Behind the round base of a robot arm we want a shelf for its controller, switch and power socket. It also carries the arm's rear feet. Origin on the base's axis, x toward the rear, sizes in mm:

- The shelf lies on the base's floor plate and is clamped under two 4-40 posts at (38.5, ±22.2).
- Four 4-40 standoffs for the circuit board: x = 57.2 and 85.3, y = ±23.
- The switch panel's foot covers x 59 to 98 and y −48 to −28, with 4-40 screws at (63.5, −34) and (93.5, −34).
- Four rubber feet, 12 across: two at (79, ±38) and two bored ones at (50, ±41), through which 3 mm screws can hold the arm to a bench.
- A battery's clip on the floor plate ends at x = 26.7.

Each bench screw pulls with up to 5 N. Stay within x = 110 and y = ±55. The arm is for classrooms. We build 1,000 a year.

A flat shelf with holes does the whole job, so I cut it by laser from 3.2 mm polycarbonate, which also survives a fall with the board on it.

The front edge stops at x = 28.5, 1.8 mm behind the battery's clip, and still surrounds both post holes well. There it is 56 mm wide. It then flares to 101 mm by x = 43, because the bored feet sit at y = ±41 and need full support. The rear edge at 98.5 mm just takes in the panel's foot, and the panel's face stands 2.5 mm inside the side edge, where a hand reaches the switch.

A bench screw pulls 22 mm from the nearest post: 5 × 22 = 110 N mm. Even a strip only 20 mm wide would see 110 / 34 = 3.2 MPa, so the sheet needs no ribs.

The 4-40 holes are 3.3 mm and the bench holes 3.4 mm. The plain rear feet are stuck on and need no hole. Corners are rounded to 3 mm for handling.

The model, in FreeCAD:

```python
"""Tray."""

from math import cos, radians, sin
import FreeCAD as App
import Part
from FreeCAD import Vector

SHEET = 3.2  # 1/8 inch polycarbonate
SCREW_CLEAR = 3.3
POST_R = 44.45
TRAY_POST_ANGLES = (-30, 30)
TRAY_X, TRAY_W = (28.5, 43, 98.5), 101
TRAY_NOSE = 56
BENCH_HOLES, BENCH_HOLE = [(50, -41), (50, 41)], 3.4  # for two 3 mm screws into the bench, each through a foot
PANEL_X, PANEL_Y = 78.5, -48
PANEL_SCREWS = [(-15, 14), (15, 14)]
BOARD_X = 71.25
BOARD_HOLES = [(sx * 14.05, sy * 23) for sx in (-1, 1) for sy in (-1, 1)]


def polar(radius, angle):
    return (radius * cos(radians(angle)), radius * sin(radians(angle)))


TRAY_POSTS = [polar(POST_R, a) for a in TRAY_POST_ANGLES]

nose, wing, end = TRAY_X
half = [(nose, TRAY_NOSE / 2), (wing, TRAY_W / 2), (end, TRAY_W / 2)]
points = [Vector(x, -y, 0) for x, y in half] + [Vector(x, y, 0) for x, y in reversed(half)]
plan = Part.Face(Part.makePolygon(points + points[:1]))
tray = plan.extrude(Vector(0, 0, SHEET))
tray = tray.makeFillet(3, [e for e in tray.Edges if e.BoundBox.ZLength > SHEET / 2])

screws = TRAY_POSTS + [(BOARD_X + x, y) for x, y in BOARD_HOLES] + [(PANEL_X + x, PANEL_Y + y) for x, y in PANEL_SCREWS]
holes = [Part.makeCylinder(SCREW_CLEAR / 2, SHEET + 2, Vector(x, y, -1)) for x, y in screws]
holes += [Part.makeCylinder(BENCH_HOLE / 2, SHEET + 2, Vector(x, y, -1)) for x, y in BENCH_HOLES]
tray = tray.cut(holes)

result = tray
Part.show(result)
```
